A spring-loaded M4 x 0.7 rod needs an adjustable stop, turned by finger, that seats on the outer face of a 6 mm thick post and fixes the rod's rest position. Taking that face as datum, the stop also guides the rod in the post's 5 mm bore and centres a spring of 5.1 mm bore that starts at 6 mm; a second nut on the rod must be halted when its nose comes to 14 mm. The spring holds the stop on its seat with up to 60 N. In use it lifts off by 6.2 mm, and by 11.5 mm at the lightest setting of 12 N, without leaving the post. A floor lies 4 mm below the axis, and the rod's key socket, as little as 4.8 mm outside the post, must stay reachable. The yearly need is 1,500, for a dry cavity with some sweat.

One turned piece does every job: a knurled head to seat and to grip, and a sleeve to guide and to centre. C360 brass cuts freely and does not rust in sweat.

The sleeve is 4.9 mm across, which leaves 0.1 mm of play in the post and 0.2 mm in the spring. It is 14 mm long, so its end halts the second nut where asked. Lifted 6.2 mm, it still reaches 1.8 mm into the spring; lifted 11.5 mm, it has left the coils but still has 2.5 mm in the post. Bored 4.1 mm to slip over the rod, it has a 0.4 mm wall, too thin for a thread, so only the head is tapped.

The head is 7 mm across, 0.5 mm clear of the floor, and 4.8 mm long, so the rod's socket is never sunk in it. A 0.05 mm relief at the sleeve's root lets the head seat flat, and a tapered nose leads the sleeve into the coils.

CAD program (FreeCAD, mm):

```python
"""Stop nut."""

import FreeCAD as App
import Part
from FreeCAD import Vector

rear_bore = 5
running_play = 0.1  # off the sleeve: it takes up the rod's bow and the threads' run-out
thread_d = 4
sink_d = 4.6  # at the mouth of the tapped hole
head_d = 7
head_l = 4.8
head_chamfer = 0.4
seat_chamfer = 0.2
knurl_teeth = 28
knurl_depth = 0.3
knurl_width = 0.65
sleeve_l = 14
nose_depth, nose_l = 0.2, 0.6  # leads the shank into the coils
relief_depth, relief_l = 0.05, 0.8  # at the shank's root, so that the head seats flat
shank_bore = 4.1  # slips over the rod; only the head is tapped
sleeve_d = rear_bore - running_play


def shank_outline(length):
    """Radius and height of the sleeve's corners, from its nose down to the seat."""
    r = sleeve_d / 2
    return [(r - nose_depth, length), (r, length - nose_l), (r, relief_l), (r - relief_depth, relief_l / 2), (r - relief_depth, 0)]


shank_l = sleeve_l
bottom = Vector(0, 0, -head_l)
axis = Vector(0, 0, 1)

head = Part.makeCylinder(head_d / 2, head_l, bottom)
head = head.makeChamfer(head_chamfer, [e for e in head.Edges if e.BoundBox.ZMax < -head_l + 0.01])
head = head.makeChamfer(seat_chamfer, [e for e in head.Edges if e.BoundBox.ZMin > -0.01])

corners = [(shank_bore / 2, 0), (shank_bore / 2, shank_l), *shank_outline(shank_l)]
profile = Part.makePolygon([Vector(r, 0, z) for r, z in corners + corners[:1]])
shank = Part.Face(profile).revolve(Vector(0, 0, 0), axis, 360)

triangle = Part.makePolygon([
    Vector(head_d / 2 - knurl_depth, 0, -head_l),
    Vector(head_d / 2, -knurl_width / 2, -head_l),
    Vector(head_d / 2, knurl_width / 2, -head_l),
    Vector(head_d / 2 - knurl_depth, 0, -head_l),
])
groove = Part.Face(triangle).extrude(Vector(0, 0, head_l))
knurl = [groove.rotated(Vector(0, 0, 0), axis, i * 360 / knurl_teeth) for i in range(knurl_teeth)]

hole = Part.makeCylinder(thread_d / 2, head_l + shank_l, bottom)
sink = Part.makeCone(sink_d / 2, 0, sink_d / 2, bottom)  # 90 degrees

nut = head.fuse(shank).cut(knurl).cut(hole).cut(sink).removeSplitter()

result = nut
Part.show(result)
```
